Each end of a robot's manure blade is a flat steel frame, 14 mm thick, with a 3 mm sheet already on its inner face. Design what closes the outer face.

Datum: the frame's lower front corner.
- The frame is 416 mm long and 585 mm high. Its members are 25 mm wide at the back and top, 50 mm at the front and bottom.
- A folding wing hinges on an upright axis 15 mm ahead of the front edge. Its arm has a round eye of 21 mm radius that turns on that axis, 525 to 550 mm above datum.
- The hinges load the frame's front edge with up to 33 kN and try to twist the frame.
- Cows, walls and manure rub along the outside.

The same piece should fit left and right. 200 a year.

Twist decides this piece. With sheets on both faces, the frame becomes a closed flat box. Two 3 mm skins, 17 mm apart at their middles, resist twisting about 24 times as well as one 6 mm plate of the same weight: 2 × 3 × 17² against 6³ / 3.

I use 3 mm S355, the same as the inner sheet, so the pair shares the load evenly. The outline follows the frame, 416 × 585 mm, for a weld all round. There are no holes, so manure can't get in.

The arm's eye reaches 21 − 15 = 6 mm behind the front edge. A notch 12 mm deep leaves another 6 mm free, with 1 mm below the eye and 2 mm above. The skin is laser-cut flat. Exposed edges are broken on both faces, which lets one piece serve either side, and it is powder coated after welding.

The part in CadQuery (millimetres):

```python
"""Outer side skin."""

import cadquery as cq

BOX_X = (1170, 1586)
BOX_Z = (55, 640)
SIDE_SKIN_T = 3
WING_Z = (45, 615)
RIB_T = 10
ARM_T = 25
ARM_NOTCH = 12
ARM_Z = WING_Z[1] - RIB_T - ARM_T


def side_face():
    """Drawn with x forward and y up, with a notch for the eye of the wing's arm. The datum, the frame's lower front corner, is at x = 1586, y = 55"""
    (back, front), (low, top), notch, (under, over) = BOX_X, BOX_Z, BOX_X[1] - ARM_NOTCH, (ARM_Z - 1, ARM_Z + ARM_T + 2)
    return cq.Workplane("XY").polyline(
        [(back, low), (front, low), (front, under), (notch, under), (notch, over), (front, over), (front, top), (back, top)]
    ).close()


result = side_face().extrude(SIDE_SKIN_T)
```
